**Bearing for a lid lock: 3,000 a year**

- A hook of hardened stainless steel, 1.5 mm thick with a 5 mm bore, swings 8 degrees on this part. The middle of its thickness runs 7.9 mm from the face of a 3 mm steel frame.
- The part is fixed to that face by M3 x 8 screws from the other side, 5 mm left and right of the hook's axis.
- The lid can pull the hook upward with 53 N.
- The same part guides a vertical stainless ejector rod, 3 mm thick, which crosses the hook's axis 3.5 mm from the frame's face and slides 6.5 mm.
- Round the rod, above the part, stands a compression spring of 4.4 mm outside diameter. Its lower end must sit about 6 mm above the hook's axis and stay centred.
- Keep within 13 mm of the hook's axis; a stop pin stands beyond.
- No lubrication in service. Some spilt liquid may arrive.

Hook and ejector both slide on this part without grease, so I turn it from brass C360, which runs well against steel and cuts easily.

The body is 16 mm in diameter and 7.05 mm long. A pull of 53 N, 7.9 mm from the frame, tries to tip it over its edge 8 mm from the screws. They hold it with 53 x 7.9 / 8 = 52 N between them, little for two M3 screws.

The hook turns on a 4.9 mm spigot, with 0.1 mm of play in its bore. A groove at 8.8 mm, 0.8 mm wide, takes a retaining clip 0.7 mm thick, which leaves the hook up to 0.35 mm endways, so it neither binds nor tilts much.

The ejector runs in a 3.15 mm cross hole. Nearly the whole body's diameter guides it, and 1.9 mm of brass remains to each screw thread. At the top the hole opens into a 5 mm recess with a conical floor, 6.2 mm above the axis. The spring stands in it and centres itself.

The part in build123d (millimetres):

```python
"""Hook pivot. The hook's axis is z, the frame's face is at z = 0, and -y is up."""

from build123d import *

CLIP_D = 4
CLIP_GROOVE = 0.8
PIVOT_D, PIVOT_PLAY, PIVOT_BODY, PIVOT_COLLAR, PIVOT_GROOVE, PIVOT_L, PIVOT_SCREWS = 5, 0.1, 16, 7.05, 8.8, 11, (-5, 5)
EJECTOR_AXIS = 3.5
EJECTOR_HOLE = 3.15
EJECTOR_SEAT = (5, 6.2)


def turned(*profile):
    with BuildPart() as body:
        with BuildSketch(Plane.XZ):
            Polygon(*profile, align=None)
        revolve(axis=Axis.Z)
    return body.part


r, groove = (PIVOT_D - PIVOT_PLAY) / 2, PIVOT_GROOVE + CLIP_GROOVE
with BuildPart() as pivot:
    add(turned((0, 0), (PIVOT_BODY / 2, 0), (PIVOT_BODY / 2, PIVOT_COLLAR), (r, PIVOT_COLLAR), (r, PIVOT_GROOVE), (CLIP_D / 2, PIVOT_GROOVE),
               (CLIP_D / 2, groove), (r, groove), (r, PIVOT_L - 0.3), (r - 0.3, PIVOT_L), (0, PIVOT_L)))
    with Locations([(x, 0) for x in PIVOT_SCREWS]):
        Hole(1.5)
    with Locations(Location((0, -EJECTOR_SEAT[1], EJECTOR_AXIS), (90, 0, 0))):
        CounterSinkHole(EJECTOR_HOLE / 2, EJECTOR_SEAT[0] / 2, PIVOT_BODY, 118)

result = pivot.part
```
